In a small ball slide, two hardened rods lie side by side in an aluminium channel and must be pressed toward the balls to take out play. This part passes the force of the adjusting screws to the rods.

- Channel: 5.4 mm wide and 44.4 mm long, closed by plates at both ends.
- Rods: 2 mm across, centred 1.7 mm to either side of the channel's midline.
- Behind the rods, 1.5 mm remains to the channel's floor.
- Three M2.5 set screws come through the floor on the midline, at the middle and 19 mm to each side. Each pushes with about 20 N.
- For fitting the balls, the rods must be able to back off by at least 0.4 mm.
- Room air, light grease. 300 a year.

The screws push on the midline while the rods lie 1.7 mm to either side, so something stiff has to bridge them. A flat strip does it. It is laser cut from 1 mm stainless spring steel, which is hard enough for the screw points and comes at finished thickness.

At 1 mm it leaves 0.5 mm for backing off. It bends little: 20 N over the 3.4 mm between the rods gives 20 × 3.4 / 4 = 17 N mm. Even if only 5 mm of its length carries that, the stress is 17 / (5 × 1²/6) = 20 MPa.

The width of 5.2 mm leaves 0.2 mm in the channel and covers both rod centres. The length of 44 mm leaves 0.4 mm between the end plates, and the strip runs 3 mm past the outer screws. It needs no holes, since the channel and the plates keep it in place.

CAD program (FreeCAD, mm):

```python
"""Long gib."""

import FreeCAD as App
import Part
from FreeCAD import Vector

CARRIAGE = 44.4
GIB_W = 5.2
GIB_T = 1

length = int(CARRIAGE)
gib = Part.makeBox(length, GIB_W, GIB_T, Vector(-length / 2, -GIB_W / 2, 0))

result = gib
Part.show(result)
```
